- 30,000 a year, for the back of a pool cleaner: it closes the gap behind the tub, and the lid's hinge is screwed to it.
- Positions in mm from the front axle (x forward), the mid-plane (y) and the treads (z).
- Side frames border it at y ±138 at z 200, and ±150 at z 260. Their rear face, which it continues, peaks at x -360, z 215, radius 2,200.
- The hood's seam lies above it at z 261. The open lid's edge needs the space above z 257 within y ±131.
- Tub's rear wall: x -341.6 at z 220, 3 thick. Screws come from inside it at (y, z) (±50, 220) and (±110, 214).
- Hinge: two screws from behind at y ±14, z 238, into a bracket whose face is at x -356.3. The bracket also hooks over the tub's rim at z 250, and its foot, at z 206, stands 1.8 off the tub's wall. It carries the lid's pin at x -352, z 266, and stops the open lid.
- Drain water leaves the tub below z 180.
- A 40 N push on the open lid, 284 from its pin, puts 11 N m into the hinge. Sun and pool water.

This is a visible outer skin that also holds one side of a hinge. ASA suits the sun, and moulding gives the shallow double curve, with 3 mm walls.

Four bosses stand on the tub's wall and take its screws from inside, so no fixing for the panel itself shows. The lower edge turns in toward the tub as a sill and closes the gap there, well above the drain. The top is cut down to z 256 between y ±132, where the open lid comes down, and leaves the lid's edge about 1 mm. A top at z 257 would leave it only about 0.1 mm, less than the play of its pins, so the lid could land on the panel before it reaches its stop. At some 10 mm from the pin, 11 N m would then press on this edge with 1,100 N. The price is a gap of some 5 mm under the shut lid, instead of 4.

The hinge's push would flex this skin, so the tub has to take it, through the bracket's hooks on the rim and its foot on the wall: 11 N m over some 40 mm is about 280 N at each. The skin must give a little before the foot bears. A pad 48 mm wide gives the bracket a flat seat on the curved wall; it adds only 0.2 to 0.7 mm to the skin and hardly stiffens it. The screw heads sit in wells only 0.6 mm deep and stand some 2.5 mm proud, with 2.9 mm of plastic left under them. Two narrow upright slots, 3 × 22 mm, stand beside the hinge.

The part in CadQuery (millimetres):

```python
"""Rear panel."""

import cadquery as cq
from math import radians, sqrt, tan

SIDES = (1, -1)  # left, right
WALL = 3.0
GAP = 0.5
PLAY = 0.3
DRAFT = 1.0
RIB_DRAFT = 0.6
COVE = WALL / 2
SCREW = dict(d=3.9, pilot=3.2, clear=4.4, boss=8.0, well=9.0)  # thread-forming pan heads, A4
TAIL_APEX, TAIL_R = (-360, 0, 215), 2200
SEAM_Z, SEAM_SLOPE = 225, 0.1  # the seam under the hood rises toward the back
TRIM_Y, TRIM_SLOPE = 143, 0.2
REAR_PANEL_Z, REAR_PANEL_TOP, REAR_SLOT = 198, 256, (76, 79, 228, 250, 1.2)  # the top stays 1 clear of the open lid's edge
LID_Y = 131
FLOOR_Z = 16
TUB_REAR = -338  # at the floor


def slope(degrees_):
    return tan(radians(degrees_))


def along_y(corners, y):
    """A prism from corners (x, z) that reaches y to both sides."""
    return cq.Workplane("XZ").polyline(corners).close().extrude(y, both=True)


def block(x0, x1, y0, y1, z0, z1):
    return cq.Workplane("XY", origin=(x0, y0, z0)).box(x1 - x0, y1 - y0, z1 - z0, centered=False)


def turned(profile, at, way):
    """A solid of revolution from corners (radius, height), along +x (way = 1) or -x."""
    return (
        cq.Workplane("XY", origin=at)
        .polyline([(way * h, r) for r, h in profile])
        .close()
        .revolve(360, (0, 0, 0), (1, 0, 0))
    )


def cone(at, way, d, length, draft=DRAFT):
    """A round post or hole, d across at its foot, that narrows by draft."""
    return turned([(0, 0), (d / 2, 0), (d / 2 - length * slope(draft), length), (0, length)], at, way)


def pilot(at, way, start, end):
    """A pilot hole with a lead-in, from start to end under the screw's head."""
    r = SCREW["pilot"] / 2
    return turned(
        [
            (0, start - 0.4),
            (r + 0.8, start - 0.4),
            (r, start + 0.4),
            (r - (end - start) * slope(RIB_DRAFT), end),
            (0, end),
        ],
        at,
        way,
    )


def tail(inset):
    return cq.Workplane("XY", origin=(TAIL_APEX[0] + TAIL_R, TAIL_APEX[1], TAIL_APEX[2])).sphere(TAIL_R - inset)


def tail_x(y, z, inset=0.0):
    return TAIL_APEX[0] + TAIL_R - sqrt((TAIL_R - inset) ** 2 - y * y - (z - TAIL_APEX[2]) ** 2)


def seam_z(x):
    return SEAM_Z - GAP / 2 - SEAM_SLOPE * x


def trim_y(z):
    """The side frames end inboard on a plane that leans outward."""
    return TRIM_Y + TRIM_SLOPE * (z - SEAM_Z)


def tub_rear(z, inset=0.0):
    return TUB_REAR - (z - FLOOR_Z) * slope(DRAFT) + inset


SEAT = WALL + 0.025  # a head on a drafted wall bears with its edge first
REAR_FIXES = [(tub_rear(z, SEAT), s * y, z) for y, z in ((50, 220), (110, 214)) for s in SIDES]
HINGE_FIXES = [(TAIL_APEX[0] + 0.8, s * 14, 238) for s in SIDES]
HINGE_PAD_X, REAR_SILL_X = TAIL_APEX[0] + 3.7, tub_rear(REAR_PANEL_Z) - PLAY


def over_rear_sill(up):
    back, front = TAIL_APEX[0] - 5, -330
    return along_y(
        [(back, REAR_PANEL_Z + 2 + up), (front, REAR_PANEL_Z - 11 + up), (front, 300), (back, 300)], 200
    )


# The curved wall and its sill, between the side frames and under the seam
between_frames = (
    cq.Workplane("YZ", origin=(-400, 0, 0))
    .polyline([
        (trim_y(170) - GAP, 170),
        (trim_y(280) - GAP, 280),
        (GAP - trim_y(280), 280),
        (GAP - trim_y(170), 170),
    ])
    .close()
    .extrude(100)
)
under_seam = along_y([(-400, 100), (-300, 100), (-300, seam_z(-300)), (-400, seam_z(-400))], 300)
panel = (
    over_rear_sill(0)
    .intersect(tail(0))
    .cut(over_rear_sill(WALL).intersect(tail(WALL)))
    .intersect(between_frames)
    .intersect(under_seam)
)

# The inside corner where the wall meets the sill
panel = panel.edges(cq.selectors.NearestToPointSelector((-355.6, 0, 199.5))).fillet(COVE)

panel = panel.cut(block(-400, -300, -LID_Y - 1, LID_Y + 1, REAR_PANEL_TOP, 300))
panel = panel.cut(block(REAR_SILL_X, -300, -200, 200, 150, 300))

y0, y1, z0, z1, slot_r = REAR_SLOT
slots = (
    cq.Workplane("YZ", origin=(-400, 0, 0))
    .pushPoints([(s * (y0 + y1) / 2, (z0 + z1) / 2) for s in SIDES])
    .rect(y1 - y0, z1 - z0)
    .extrude(50)
    .edges("|X")
    .fillet(slot_r)
)
panel = panel.cut(slots)

# Screw bosses that thicken toward their root and end on the tub's rear wall
behind_tub = along_y([(-400, 150), (tub_rear(150), 150), (tub_rear(260), 260), (-400, 260)], 200)
for x, y, z in REAR_FIXES:
    boss = cone((x - (WALL - 0.2), y, z), -1, SCREW["boss"], 30, -RIB_DRAFT)
    panel = panel.union(boss.intersect(tail(WALL / 2)).intersect(behind_tub))

panel = panel.union(block(TAIL_APEX[0] + 1.5, HINGE_PAD_X, -24, 24, 229, REAR_PANEL_TOP - 2))

for x, y, z in REAR_FIXES:
    panel = panel.cut(pilot((x, y, z), -1, WALL, x - tail_x(y, z, WALL) - 0.3))

# Room for the hinge screws' heads, and their clearance holes
for x, y, z in HINGE_FIXES:
    panel = panel.cut(cone((x, y, z), -1, SCREW["well"], 3, -DRAFT))
    panel = panel.cut(cone((x - 1, y, z), 1, SCREW["clear"], WALL + 2, 0))

result = panel
```
